The scrubbing roller of a pool robot has two halves, and this part closes and carries the inner end of one. Distances are from the roller's centre plane. A fixed acetal journal, 14 mm across and tapering to about 13.8, reaches out to 12 mm; the blade that holds it ends at 1.5 mm. The half's tubular core begins at 4.7 mm, with a mouth of 70.6 mm, which has a 0.6 mm chamfer and narrows by 0.65° a side toward the core's middle, and four slots, 8 mm wide and 5 deep, at 45° to its main axes. A soft sleeve, 76.4 mm across, lies on the core from 4.9 mm and must not creep inward; its fins leave room out to 44.5 mm radius. The half turns at 78 rpm in sandy water, and has to fill and drain quickly. If the full robot is set down on its roller, 30 N bears here. 40,000 a year.

Bearing and end cap can be one piece if the material runs well when wet, so I mould it in acetal. The bearing tube reaches to 13 mm, and its bore tapers with the journal, which keeps the clearance near 0.25 to 0.3 mm on the diameter all along. At 30 N the pressure is about 0.25 MPa over the 9 mm that bear. The weak spot is the pair: the journal is acetal too, and acetal wears much faster on itself than on steel or another plastic. Pressure and speed, 0.06 m/s, are low and water helps, but sand does not, so the pair must be run in sandy water before the mould is made. If it wears too fast, the journal has to be moulded in PBT instead.

A flange 88 mm across butts against the core and overlaps the sleeve's end, so the sleeve cannot creep inward. It is 2.8 mm thick and leaves 0.4 mm to the blade. Behind it a spigot 8 mm long and 1.8 mm thick presses into the core with 0.06 mm of interference. Four keys, 7.8 mm wide, stop it from turning there.

Six 17 mm windows between tube and spigot let water through, with webs of about 4 mm between them.

The model, in build123d:

```python
"""Centre disc."""

import math
from functools import cache
from build123d import *

def tan(degrees):
    return math.tan(math.radians(degrees))


WALL = 2
ROOT_R = WALL / 4
DRAFT = 1  # walls, degrees
RIB_DRAFT = 0.65  # ribs, bosses, bores and seats
RUN_PLAY = 0.25
PRESS = 0.06
CORE_R = 37
CORE_T = 2.4
CORE_KEYS = 4
CORE_KEY_W = 8
CORE_KEY_L = 5
DISC_R, DISC_X, CORE_FROM, CORE_TO = 44, 1.9, 4.7, 131
SPIGOT_L = 8
CORE_MID = (CORE_FROM + CORE_TO) / 2
CORE_LEAN = (CORE_MID - CORE_FROM) * tan(RIB_DRAFT)
CORE_MOUTH = CORE_R - CORE_T + CORE_LEAN
SPIGOT_IN = CORE_MOUTH + PRESS / 2 - 1.8
END_WINDOWS = 6
DISC_WINDOW_D = 17
DISC_WINDOW_R = 21
JOURNAL_D = 14
JOURNAL_L = 12


def profile(*points, on=Plane.XY):
    """A flat face through points; a third value rounds that corner."""
    face = Face(Wire.make_polygon([p[:2] for p in points]))
    for p in points:
        if len(p) > 2:
            face = face.fillet_2d(p[2], [face.vertices().sort_by_distance((*p[:2], 0))[0]])
    return on * face


def rectangle(x0, x1, y0, y1, z, r=0):
    return profile(*[(x, y, r) if r else (x, y) for x, y in ((x0, y0), (x1, y0), (x1, y1), (x0, y1))], on=Plane.XY.offset(z))


def slab(x0, x1, y0, y1, z0, z1, r=0, draft=RIB_DRAFT):
    """A block that has these sizes at z0 and narrows toward z1 by its draft."""
    d = abs(z1 - z0) * tan(draft)
    return Solid.make_loft([rectangle(x0, x1, y0, y1, z0, r).outer_wire(), rectangle(x0 + d, x1 - d, y0 + d, y1 - d, z1, r and r - d).outer_wire()], ruled=True)


def turned(*points):
    """The solid of revolution of a profile (r, z) about z."""
    return Solid.revolve(profile(*points, on=Plane.XZ), 360, Axis.Z)


def post(d, z0, z1, draft=RIB_DRAFT):
    """A round boss or core pin that has the diameter d at z0 and narrows toward z1."""
    return turned((0, z0), (d / 2, z0), (d / 2 - abs(z1 - z0) * tan(draft), z1), (0, z1))


def sharp_edges(shape, where=lambda p: True, inside=True):
    """The shape's sharp inside corners, or its outside ones, whose middles pass the test."""
    faces, found = {}, []
    for face in shape.faces():
        for edge in face.edges():
            faces.setdefault(edge, []).append(face)
    for edge, pair in faces.items():
        if len(pair) == 2 and where(middle := edge @ 0.5):
            first, second = (face.normal_at(middle) for face in pair)
            if first.get_angle(second) > 40 and (first.cross(second).dot(edge % 0.5) < 0) == inside:
                found.append(edge)
    return found


def core_keys(grow, z0, z1, outer=CORE_R + 1, inner=CORE_R - CORE_T - 1, draft=DRAFT):
    return [Rot(0, 0, 360 * (k + 0.5) / CORE_KEYS) * slab(inner, outer, -CORE_KEY_W / 2 - grow, CORE_KEY_W / 2 + grow, z0, z1, draft=draft) for k in range(CORE_KEYS)]


def spigot(end, z, way):
    """The ring and keys that press into the core's mouth at z."""
    r, tip = CORE_MOUTH + PRESS / 2, z + way * SPIGOT_L
    add(turned((SPIGOT_IN, z), (r, z), (r - 0.07, tip - way), (r - 0.6, tip), (SPIGOT_IN + 0.1, tip)))
    fillet(sharp_edges(end.part, lambda p: abs(p.Z - z) < 0.01), ROOT_R)
    add(core_keys(-0.1, z, z + way * (CORE_KEY_L - 0.2), CORE_R - 1, r - 1))


@cache
def make_centre_disc():
    r = (JOURNAL_D + RUN_PLAY) / 2
    with BuildPart() as disc:
        add(turned((r, DISC_X + ROOT_R), (r + ROOT_R, DISC_X), (DISC_R, DISC_X, 2), (DISC_R, CORE_FROM), (r + 2.1, CORE_FROM), (r + 1.9, JOURNAL_L + 1), (r - 0.12, JOURNAL_L + 1)))
        spigot(disc, CORE_FROM, 1)
        with PolarLocations(DISC_WINDOW_R, END_WINDOWS):
            add(post(DISC_WINDOW_D, DISC_X, CORE_FROM, DRAFT), mode=Mode.SUBTRACT)
    return disc.part


result = make_centre_disc()
```
